This is the body of a lever press. Heights are from the cam's axis, which crosses the body's own axis. The cam's journals, 26.92 mm in diameter, turn in the body and push up with 4 kN. Below, a punch holder slides: head 24.92 mm across and 11 mm long, its top at −4; stem 17.92 mm. It moves down 6.3 mm in work and 10 mm for service. A spring, 23.5 mm outside and 31.5 mm long as fitted, stands under the head. A screw in the stem, its top edge at −72.5, must stay in reach. The 10 mm lever rod swings in a plane 26 mm behind the body's axis. A 6 × 55 mm dowel at +17, pointing 40° round from the cam's axis, must stand out across its path and stop it. A snap-in cap, its plug 24.8 mm with beads spreading to 25.7 mm, closes the top. An 8 mm plate is welded to the left side from −58.5 to +1.5.

The lever limits the outside: its rod comes within 21 mm of the axis, so I turn the body to 40 mm, which leaves 1 mm. S355 bar welds well. It runs from −71.5, 1 mm above the holder's screw, to +22.5. The foot tapers to 31 mm.

The bore is stepped. 25 mm guides the holder's head. At −46.5 it drops to 18 mm, so the step seats the spring and the last 25 mm guide the stem. The holder is thus guided at both ends.

A 27 mm cross-bore takes the cam. Beside it, 265 mm² of steel remains, at 15 MPa under 4 kN. These bores are finished after welding, so that they stay square and round.

The dowel's hole is 5.98 mm for a press fit and stops 36 mm in. The dowel seats in 7.5 mm of near wall and 3.5 mm of far wall, and 19 mm stands out. A groove, 26 mm across and 5 mm below the top, catches the cap's beads.

The model, in CadQuery:

```python
"""Barrel. z = 0 is its foot, 71.5 mm below the cam's axis; +Y points back.

BARREL_Z, CAM_Z and PIN_Z are heights above the underside of the whole press.
"""

import cadquery as cq

CHAMFER = 1
BARREL_D, BARREL_L, BARREL_Z, TAPER_D, TAPER_L = 40, 94, 50, 31, 13
CHAMBER_D, GUIDE_D, GUIDE_L = 25, 18, 25  # stepped bore
CAM_D = 27
CAM_Z = 121.5
PIN_D = 6
PIN_TIGHT = 0.02
PIN_Z, PIN_TURN = 138.5, 40
PIN_DEPTH = 36  # it crosses the bore above the holder and seats in the far wall
BEAD_SEAT = 26
BEAD_AT = 5
BEAD_W = 2

barrel = (
    cq.Workplane("XZ")
    .polyline([
        (0, 0),
        (TAPER_D / 2, 0),
        (BARREL_D / 2, TAPER_L),
        (BARREL_D / 2, BARREL_L),
        (0, BARREL_L),
    ])
    .close()
    .revolve(360, (0, 0), (0, 1))
    .faces(">Z")
    .chamfer(CHAMFER)
    .faces(">Z")
    .workplane(origin=(0, 0, BARREL_L))
    .cboreHole(GUIDE_D, CHAMBER_D, BARREL_L - GUIDE_L)
)

bead = cq.Workplane("XY", origin=(0, 0, BARREL_L - BEAD_AT)).circle(BEAD_SEAT / 2).extrude(-BEAD_W)
barrel = barrel.cut(bead)

barrel = barrel.copyWorkplane(
    cq.Workplane("XZ", origin=(0, -BARREL_D / 2, CAM_Z - BARREL_Z))
).cskHole(CAM_D, CAM_D + 2 * CHAMFER, 90)

pin = (
    cq.Workplane("ZX", origin=(0, BARREL_D / 2, PIN_Z - BARREL_Z))
    .circle((PIN_D - PIN_TIGHT) / 2)
    .extrude(-PIN_DEPTH)
    .rotate((0, 0, 0), (0, 0, 1), PIN_TURN)
)
result = barrel.cut(pin)
```
